- Guides water through the impeller of a pool robot's pump and up into a swinging diverter.
- Datum: the pump's vertical axis, at the top face of the motor lid.
- Impeller: 68.5 mm across, blades from 26 to 36 mm up, 2,800 rpm; about 14 m³/h at 9 kPa.
- Two posts, 53 mm to left and right, end 15 mm up and take 3.5 mm thread-forming screws.
- Diverter: a half drum of 52 mm inside radius about a fore-and-aft axis 55 mm up; its end walls are 39.3 mm fore and aft. Its window spans 20° each side of its middle and swings 36° each way. It must be fed in every position. On both sides the drum runs on 4.5 mm below its axis as a skirt, which keeps the far side shut when the diverter is swung.
- Two uprights stand fore and aft, with their faces 42.5 mm from the axis.
- Water comes in from all round, under the shroud. A 12 mm test finger must not reach the blades.
- Chlorinated water. 100,000 a year.

Three jobs share one axis here: intake, impeller tube and diverter seat. One ABS moulding keeps them concentric; two slides form its outside between bell and saddle.

The bore is 70.9 mm and narrows slightly upward for draft, which leaves about 1.1 mm round the blades. Its mouth flares to 79.3 mm, so water turning in from the sides does not break away at the edge.

Round the mouth hang 24 bars, 12 mm long. The gaps between them are about 9 mm, and 3 mm stays open beneath, so the finger is kept out.

Above the impeller the tube opens into a box of 72 by 71 mm. Its top is cut as a saddle that follows the drum at 0.7 mm: close enough to limit leakage, with no rubbing. The window's far edge swings to 56°, so the box's sides flare by 11° to meet the saddle at about that angle.

Two 2.5 mm ears take the screws.

The part in CadQuery (millimetres):

```python
"""Shroud. The impeller's bell-mouthed tube, with guard bars round its intake. It opens into a box, whose saddle lines the diverter's drum and which flares as far as the window swings.
Drawn about the pump's axis, with -y forward; the motor lid's top face, from which the brief measures heights, is at z = 123 (CASE_TOP)."""

import math
import cadquery as cq

DRAFT = 0.6
WALL = 2.5
SCREW_B = (3.5, 13, 6.6, 2.9, 2.8, 3.9)
HOLE_B = SCREW_B[5]
CASE_RIM = 120
CASE_WALL = 3
CASE_TOP = CASE_RIM + CASE_WALL
SHROUD_EARS = 53
IMPELLER_D = 68.5
BELL = 138
GUARD_BARS = 24
PIVOT = 178
DRUM_R = 52
JET_BOX, JET_BOX_FLOOR, JET_FLARE, SADDLE_R = (36, 35.6), 171, 11, DRUM_R - 0.7  # the box's inner half sizes; its sides' degrees


def tan(degrees):
    return math.tan(math.radians(degrees))


def about(half_x, half_y, r, z):
    """A rectangle with rounded corners, centred on the axis at height z."""
    sketch = cq.Sketch().rect(2 * half_x, 2 * half_y).vertices().fillet(r).reset()
    return sketch.moved(cq.Location(cq.Vector(0, 0, z)))


def turned(profile):
    """The profile (radius, z), revolved about the z axis."""
    return cq.Workplane("XZ").polyline(profile).close().revolve(360, (0, 0, 0), (0, 1, 0))


def shroud_bore():
    return turned([(0, BELL), (r + 4.2, BELL), (r + 1.2, BELL + 2), (r, BELL + 6), (r - 0.3, JET_BOX_FLOOR), (0, JET_BOX_FLOOR)])


def jet_box(grow):
    (half_x, half_y), top = JET_BOX, PIVOT + DRUM_R
    rise = top - JET_BOX_FLOOR
    mouth_x = half_x + rise * tan(JET_FLARE)
    mouth_y = half_y + (rise * tan(DRAFT) if grow < 2 else 0)
    floor = about(half_x + grow, half_y + grow, 3 + grow, JET_BOX_FLOOR - grow)
    mouth = about(mouth_x + grow, mouth_y + grow, 3 + grow, top)
    return cq.Workplane("XY").placeSketch(floor, mouth).loft(ruled=True)


r = IMPELLER_D / 2 + 1.2

# the box, cut to the drum's saddle
saddle = (
    cq.Workplane("XZ", origin=(0, 0, PIVOT))
    .circle(SADDLE_R)
    .extrude(50, both=True)
    .union(cq.Workplane("XY", origin=(0, 0, BELL)).box(120, 100, PIVOT - BELL, centered=(True, True, False)))
)
shroud = jet_box(WALL).intersect(saddle)

# the bell-mouthed tube
shroud = shroud.union(
    turned([(0, BELL), (r + 6.5, BELL), (r + 6.5, BELL + 2), (r + 3.2, BELL + 3.6), (r + 2.2, BELL + 7), (r + 1.9, JET_BOX_FLOOR - 1), (0, JET_BOX_FLOOR - 1)])
)

# the screw ears
ear_in, ear_out = r + 5, SHROUD_EARS + 4.5
ear_x = (ear_in + ear_out) / 2
ears = (
    cq.Workplane("XY", origin=(0, 0, BELL))
    .pushPoints([(-ear_x, 0), (ear_x, 0)])
    .rect(ear_out - ear_in, 9)
    .extrude(WALL)
    .edges("|Z")
    .fillet(2)
)
holes = (
    cq.Workplane("XY", origin=(0, 0, BELL))
    .pushPoints([(-SHROUD_EARS, 0), (SHROUD_EARS, 0)])
    .circle(HOLE_B / 2)
    .extrude(WALL)
)
shroud = shroud.union(ears).cut(shroud_bore()).cut(jet_box(0)).cut(holes)

# the guard bars, which narrow downward
bar_length = BELL - (CASE_TOP + 3)
narrowing = 2 * bar_length * tan(DRAFT)
bar = (
    cq.Workplane("XY", origin=(0, 0, BELL))
    .rect(1.9, 1.8)
    .workplane(offset=-bar_length)
    .rect(1.9 - narrowing, 1.8 - narrowing)
    .loft(ruled=True)
)
guard = (
    cq.Workplane("XY")
    .polarArray(r + 5.35, 180 / GUARD_BARS, 360, GUARD_BARS)
    .eachpoint(lambda loc: bar.val().moved(loc))
)

result = shroud.union(guard)
```
